The right rear arm of a small quadcopter is a channel, open below, that holds wires and a lamp board. Please design what closes it and lets the lamps shine out sideways. It carries no flight load. The motor above needs air from underneath.

Datum: hinge axis, z = 0 at the knuckle's underside, x toward the motor, −y outward. The arm's underside is level to x = 9, then falls 2.7°. The hinge needs everything inside x = 9 left open.

- Channel, inside faces: y = −8.1 and 3.1 at x = 20; −10.2 and 1.9 at x = 80. It ends in a round pocket about the motor axis (102, −4.9), of 10.5 mm radius at the underside.
- Lamp opening in the 1.4 mm outer wall: x = 20 to 65 at its top, 4 mm high from the underside. Its ends lean 3°, so that it widens downward.
- Lamp board: underside at z = 2.9, 1.9 mm holes at (18, −3) and (70, −3), with bosses above for 1.7 mm thread-forming screws.
- A 5 mm landing foot passes down at (108.8, −10.6).

Quantity: 60,000 a year.

One smoke-tinted polycarbonate moulding does both jobs: it closes the channel and is the lamp's lens. A separate lens would need its own joint along the opening.

The floor is 1.1 mm thick, follows the arm's 2.7° fall and lies flush with its underside. It stands 0.15 mm inside the channel's walls, and up to 0.3 mm inside the round pocket. Along the outer edge the moulding rises to fill the lamp opening, with 0.1 mm of play, and ends flush with the arm's outer face.

Two 5.6 mm bosses reach up to z = 2.9 and press the lamp board against the arm's bosses, so the same two screws hold board and cover. Pockets of 3.6 mm sink the screw heads and leave 1.1 mm under the board.

Two slots, 1.8 × 10 mm, let air in below the motor. The end is cut back at x = 9.2 for the hinge, and a round notch, 5.7 mm across, in the edge clears the foot.

CAD program (FreeCAD, mm):

```python
"""Right rear cover."""

import math
import FreeCAD as App
import Part
from FreeCAD import Vector

DRAFT = 0.7  # degrees, on the lens's faces, the bosses and the pockets for the screw heads; the floor's edges, slots and holes are straight
SHUT_OFF = 3  # degrees by which the ends of the arm's lamp opening lean, and the lens's ends with them
SHUT_SLOPE = math.tan(math.radians(SHUT_OFF))
SIDES = (-1, 1)  # left, right
CLEAR = {2: 2.2, 1.7: 1.9, 1.6: 1.8, 1.4: 1.6}
REAR_MOTOR = (102, -4.9)  # from the hinge: along the arm, and inward
KNUCKLE_R = 9
ARM_WALL = 1.4
POD_R = 11.8
REAR_BEAM = [(0, -8.8, 0), (84.4, -11.8, 0), (85.2, -11, 0), (96, -10, 0), (96, 3, 0), (16, 4.6, 30), (0, 8.8, 0)]
REAR_DROP = 2.7  # degrees by which a rear arm falls toward its motor
REAR_LAMP = (20, 65)  # lamp windows along the arms
LAMP_H, COVER_T = 4, 1.1
LAMP_PITCH = 52
LAMP_Y = -3
LAMP_Z = 2.9
LAMP_X = 44
FOOT_AT, FOOT_D = (108.8, -10.6), 5  # under a rear pod


def oblong(x0, x1, y0, y1, r=0.0):
    return [(x0, y0, r), (x1, y0, r), (x1, y1, r), (x0, y1, r)]


def rim(corners, z=0.0, by=0.0):
    """The outline through corners (x, y, radius) at height z, moved inward by `by`."""
    points, bends = [Vector(x, y, z) for x, y, _ in corners], []
    for k, point in enumerate(points):
        a = (point - points[k - 1]).normalize()
        b = (points[(k + 1) % len(points)] - point).normalize()
        turn = math.atan2(a.cross(b).z, a.dot(b))
        inward = Vector(-a.y - b.y, a.x + b.x, 0).normalize()
        corner = point + inward * (by / math.cos(turn / 2))
        r = corners[k][2]
        if r:
            r = max(r - math.copysign(1, turn) * by, 0.2)
            run = r * math.tan(abs(turn) / 2)
            rise = math.copysign(r / math.cos(turn / 2) - r, turn)
            bends.append((corner - a * run, corner + inward * rise, corner + b * run))
        else:
            bends.append((corner,))
    edges = []
    for bend, following in zip(bends, bends[1:] + bends[:1]):
        if len(bend) > 1:
            edges.append(Part.Arc(*bend).toShape())
        edges.append(Part.LineSegment(bend[-1], following[0]).toShape())
    return Part.Wire(edges)


def prism(corners, z0, z1, draft=DRAFT, by=0.0):
    """The outline at z0, drawn to z1; its walls lean in by the draft."""
    if not draft:
        return Part.Face(rim(corners, z0, by)).extrude(Vector(0, 0, z1 - z0))
    top_by = by + (z1 - z0) * math.tan(math.radians(draft))
    return Part.makeLoft([rim(corners, z0, by), rim(corners, z1, top_by)], True, True)


def post(d, z0, z1, draft=DRAFT, at=(0, 0)):
    """A boss or a cored hole, d across at z0, that narrows toward z1."""
    foot, h = Vector(at[0], at[1], z0), z1 - z0
    if not draft:
        return Part.makeCylinder(d / 2, h, foot)
    return Part.makeCone(d / 2, d / 2 - h * math.tan(math.radians(draft)), h, foot)


def posts(d, z0, z1, places, draft=DRAFT):
    return [post(d, z0, z1, draft, at) for at in places]


def block(x0, x1, y0, y1, z0, z1, r=0.0):
    return prism(oblong(x0, x1, y0, y1, r), z0, z1, 0)


def across(profile, y0, y1):
    """A side profile, points (x, z), drawn from y0 to y1."""
    points = [Vector(x, y0, z) for x, z in profile]
    return Part.Face(Part.makePolygon(points + points[:1])).extrude(Vector(0, y1 - y0, 0))


def arm_under(x):
    """The height of an arm's underside at x."""
    return -max(x - KNUCKLE_R, 0) * math.tan(math.radians(REAR_DROP))


def below_arm(lift=0.0):
    """All that lies under an arm's underside, raised by lift."""
    return across([(-40, lift), (KNUCKLE_R, lift), (150, arm_under(150) + lift), (150, -70), (-40, -70)], -50, 50)


def arm_beam(z0, z1, by=0.0, draft=DRAFT):
    """The beam, `by` inside its outline at the knuckle's underside."""
    return prism(REAR_BEAM, z0, z1, draft, by + z0 * math.tan(math.radians(draft)))


def lamp_window(play=0.0, reach=14):
    ends = [(x - s * play, arm_under(x) + LAMP_H - play, s) for x, s in zip(REAR_LAMP, SIDES)]
    feet = [(x + s * (top + 8) * SHUT_SLOPE, -8) for x, top, s in ends]  # its ends lean by the shut-off angle
    return across(feet + [(x, top) for x, top, _ in reversed(ends)], -reach, -6.8)


def cover_shape():
    """The smoked cover that closes an arm from below and shows its lamps at the outer edge."""
    screws = [(LAMP_X + s * LAMP_PITCH / 2, LAMP_Y) for s in SIDES]
    floor_by = ARM_WALL + 0.15
    pod = post(2 * (POD_R - floor_by), -7, 3, 0, REAR_MOTOR)
    cover = arm_beam(-7, 3, floor_by, 0).fuse(pod).removeSplitter()
    cover = cover.common(below_arm(COVER_T))

    skin, inside = arm_beam(-6, 6), arm_beam(-7, 7, ARM_WALL, -DRAFT)
    lens = lamp_window(0.1).common(skin).cut(inside.cut(below_arm(COVER_T)))
    cover = cover.fuse(lens).removeSplitter()
    cover = cover.multiFuse(posts(5.8, -6, LAMP_Z, screws)).removeSplitter()

    cuts = [below_arm(), block(-5, KNUCKLE_R + 0.2, -12, 12, -2, 3), post(FOOT_D + 0.7, -8, 3, 0, FOOT_AT)]
    cuts += posts(3.8, -6, LAMP_Z - 1.1, screws)
    cuts += posts(CLEAR[1.7], 0, 4, screws, 0)
    x, y = REAR_MOTOR
    cuts += [block(x + dx - 0.9, x + dx + 0.9, y - 4.6, y + 5.4, -7, 3, 0.8) for dx in (-6.6, -3.4)]  # air for the motor
    for tool in cuts:
        cover = cover.cut(tool)
    return cover.removeSplitter()


result = cover_shape()
Part.show(result)
```
